Cleaners open a side door on a scrubber's brush deck every day, with wet or gloved fingers and no tools. One knob holds that door shut. It drives a standard M5 × 30 hexagon bolt, 8 mm across flats with a head 3.5 mm high. From the door's outer face to the start of the deck's thread is 18 mm, and the thread is 15 mm deep. Hand-tight means about 1 N·m. The bumper ahead stands 20 mm proud of the door at the knob's height, and the knob must stay behind that line. It sees dirty water, detergent and knocks. Build 1,000 a year, in a colour that marks it as a thing to be touched.

I mould the knob in blue acetal, which is tough and unharmed by detergent, straight round the bolt's head. The hexagon carries the torque, so the bolt cannot turn in the knob or drop out of it.

At 35 mm in diameter, 1 N·m asks about 29 N from each of two fingers. It stands 15 mm high, 5 mm inside the bumper's line.

The bolt's head sits 2.5 mm above the knob's foot, so 27.5 mm of bolt stands out. Less the 18 mm of door, 9.5 mm enters the thread, nearly two diameters, and cannot reach its end.

A solid knob would sink as it cools. I hollow it from behind to a 2.5 mm skin round a central hub, and sink a well 10 mm wide in the front down towards the head, so all walls stay near the same thickness. The outside has a 3 mm edge radius.

A smooth rim would fail wet hands. With a friction of about 0.2 on wet acetal, 29 N round the rim takes a pinch of some 145 N, more than most people have. So the rim has six finger hollows, 10 mm wide and 3 mm deep, with the skin following them at 2.5 mm, and fingers push on their flanks. A gloved finger 20 mm wide sinks in until the hollow's edges meet it at 30°. With the same friction, which adds 11°, the pinch is 29 N / tan 41°, or about 33 N. The hollows widen slightly towards the front, so that the knob leaves its mould, and a 1 mm bevel blunts their front edges.

The part in CadQuery (millimetres):

```python
"""Deck knob."""

import math
import cadquery as cq

COVER = 2.5  # the skin's thickness, and the height of the bolt's head above the foot
KNOB_D = 35
KNOB_H = 15
GRIP_AT, GRIP_R = 21, 6.5  # the finger hollows' axes, so far from the knob's, and their radius: 10 wide and 3 deep in the rim


def turned(profile):
    """Revolves an outline of (radius, z) about the z axis."""
    return cq.Workplane("XZ").polyline(profile).close().revolve(360, (0, 0, 0), (0, 1, 0))


def hollows(low, high, start, end):
    """Six upright cones, one at each finger hollow, from radius start at z = low to radius end at z = high."""
    cone = cq.Solid.makeCone(start, end, high - low)
    return cq.Workplane("XY", origin=(0, 0, low)).polarArray(GRIP_AT, 0, 360, 6).eachpoint(cone)


r, height = KNOB_D / 2, KNOB_H

# the space behind the skin, which keeps clear of the finger hollows
room = (
    turned([(7.5, 0), (r - COVER, 0), (r - COVER - 0.3, height - COVER), (7.8, height - COVER)])
    .faces(">Z").edges().fillet(1)
    .cut(hollows(-1, height + 1, GRIP_R + COVER, GRIP_R + COVER + 0.3))
)

# moulded round the head of an ISO 4017 M5 bolt
head = cq.Workplane("XY", origin=(0, 0, COVER)).polygon(6, 16 / math.sqrt(3)).extrude(3.5)

knob = (
    turned([(2.5, 0), (r, 0), (r - 0.4, height), (5.2, height), (5, COVER + 5.5), (2.6, COVER + 5.5), (2.5, COVER + 3.5)])
    .faces(">Z").edges(cq.selectors.RadiusNthSelector(1)).fillet(3)
    .faces(">Z").edges(cq.selectors.RadiusNthSelector(0)).fillet(0.5)
    .cut(room)
    .cut(hollows(-1, height + 1, GRIP_R, GRIP_R + 0.3))
    .cut(hollows(height - 2, height + 1, GRIP_R - 0.7, GRIP_R + 2.3))  # bevels their front edges by 1
    .cut(head)
)

result = knob
```
